A planting robot carries its auger head on a 100 mm square steel beam that lies across its tail. The head must slide along the beam to suit the site's row, then hold fast. This plate is the head's own half of the grip, behind the beam.

Datum: the beam's axis and its rear face.

- Two straps grip the beam's front, 146 mm apart. Each has 12.5 mm holes for M12 bolts, 56.2 mm above and below the axis.
- The bolts are tightened to 12.5 kN each.
- The head's folded bracket joins the plate's rear. It is 200 mm wide, its top face lies 15 mm above the axis, and its two side ribs reach 83 mm below.
- The beam's corners are rounded by 10 mm.
- The auger turns 300 mm behind the beam's rear face. Stuck in the soil, it pulls the head down with 5.7 kN.
- At full depth the beam's axis is 160 mm above the soil; keep 60 mm clear.
- 20 a year.

The stuck auger sets the thickness. Its 5.7 kN on 300 mm makes 1.71 kN m, which tries to peel the plate's top off the beam. The lower bolts pull 16 mm below the lower end of the beam's flat face, so their 25 kN add 0.41 kN m. The upper bolts hold both at 96 mm above that end: 22 kN, or 11 kN each, below their 12.5 kN of preload. The joint therefore stays closed.

Between those bolts and the bracket's top face the plate bends over 41 mm, under the 25 kN to which the two are tightened. At 260 x 12 mm its section modulus is 6,240 mm³, so the stress is about 165 MPa. S355 leaves a margin of two.

The width of 260 mm gives the 200 mm bracket 30 mm on each side for its welds. The height of 172 mm covers the ribs' full depth and leaves 74 mm over the soil.

The four 12.5 mm holes put the bolts 0.2 mm off the beam's top and bottom, so the bolts themselves stop the head from slipping up or down. The plate is one laser-cut blank with 8 mm corners.

CAD program (CadQuery, mm):

```python
"""Clamp plate. x runs along the beam, and y up from the beam's axis.

z = 0 is the plate's rear face; its front, at z = -12, lies on the beam's rear face.
"""

import cadquery as cq

CLAMP_T = 12
CLAMP_HOLES = (146, 112.4)
CLAMP_H = 172
BACK_W = 260

result = (
    cq.Workplane("XY")
    .rect(BACK_W, CLAMP_H)
    .extrude(-CLAMP_T)
    .edges("|Z")
    .fillet(8)
    .cut(
        cq.Workplane("XY")
        .rarray(*CLAMP_HOLES, 2, 2)
        .circle(12.5 / 2)
        .extrude(-CLAMP_T)
    )
)
```
